Each RJ45 jack in a network module has eight of these springs, 1.02 mm apart, so 1.6 million are needed a year; each carries one wire's signal from a plug to the underside of a circuit board. Taking lengths forwards from the rear end of the solder pad and heights from the board's underside, the board ends at 3.3, and a plastic holder grips the contact under it in a slot about 0.63 wide. The plug comes from the front and stops at 4.9, its blades facing down; it presses the contact down by 0.95 to 1.3 and needs at least 0.98 N in return, and the free end must stay in a comb between 3.9 and 4.9, below 2.45. There is room forwards to 13.4 and down to -3.2, at up to 70 °C.

A beam as short as the space between board and plug would be far too stiff, so the spring's length goes forward and back again. From a flat solder tail 3.6 long, a leg slopes down at 20 degrees, turns through 175 degrees in a bow 12.7 from the tail's end, and returns as a beam that rises into the comb, 1.85 above the board's underside.

Phosphor bronze strip, 0.4 thick, gives conduction and spring in one. It is stamped along the grain, then formed with radii of at least two thicknesses, and gold goes over nickel for the mating beam.

The width is 0.48, but the bow, which is bent hardest, widens to 0.7; that still leaves 0.32 to the next contact. Shoulders of the same 0.7 bite into the holder's slot and keep the plug's force off the solder. I expect 1.0 to 1.3 N at 520 MPa at most. The lower figure has little margin and must be measured.

The part in CadQuery (millimetres):

```python
"""Jack contact. A barbed solder tail, a leg that lies free in the insert, a bow, and a beam that rises into the jack."""

import math

import cadquery as cq

CONTACT_T = 0.4
CONTACT_W = 0.48
CONTACT_R = 0.8
TAIL_L = 3.6
DIP = 20
BARB_X, BARB_W, BOW_W = (1.0, 3.3), 0.7, 0.7  # shoulders that bite into the slot's walls; the bow is widened where it is bent hardest
CONTACT_ROOT = [TAIL_L, (-DIP, CONTACT_R), 6.0]
CONTACT_BOW = [0.7, (DIP, CONTACT_R), 0.9, (175, CONTACT_R), 1.4]
CONTACT_TIP = [0.9, (-21, 1.0), 4.9]  # a plug bends it 0.95 to 1.3 down, at 1.0 to 1.3 N and 520 MPa at most


def path(start, runs, thick):
    """The middle line of a bent strip, as (x, z, heading) at the middle and the end of each run."""
    stations = [start]
    for run in runs:
        x, z, heading = stations[-1]
        for part in (0.5, 1):
            if isinstance(run, tuple):
                turn = run[0] * part
                length = 2 * (run[1] + thick / 2) * math.sin(math.radians(abs(turn) / 2))
            else:
                turn, length = 0, run * part
            way = math.radians(heading + turn / 2)
            stations.append((x + length * math.cos(way), z + length * math.sin(way), heading + turn))
    return stations


def strip(start, runs, thick, width):
    """A bent strip, centred on the XZ plane."""
    left, right = (
        [
            (x - offset * math.sin(math.radians(heading)), z + offset * math.cos(math.radians(heading)))
            for x, z, heading in path(start, runs, thick)
        ]
        for offset in (thick / 2, -thick / 2)
    )
    outline = cq.Workplane("XZ").moveTo(*right[0])
    for points, legs in ((left, runs), (right[::-1], runs[::-1])):
        outline = outline.lineTo(*points[0])
        for leg, middle, end in zip(legs, points[1::2], points[2::2]):
            outline = outline.threePointArc(middle, end) if isinstance(leg, tuple) else outline.lineTo(*end)
    return outline.close().extrude(width / 2, both=True)


start = (0, -CONTACT_T / 2, 0)
bow_start = path(start, CONTACT_ROOT, CONTACT_T)[-1]

contact = strip(start, CONTACT_ROOT + CONTACT_BOW + CONTACT_TIP, CONTACT_T, CONTACT_W)
bow = strip(bow_start, CONTACT_BOW, CONTACT_T, BOW_W)
barb = (
    cq.Workplane("XY")
    .moveTo(sum(BARB_X) / 2, 0)
    .rect(BARB_X[1] - BARB_X[0], BARB_W)
    .extrude(-CONTACT_T)
)

result = contact.union(bow).union(barb)
```
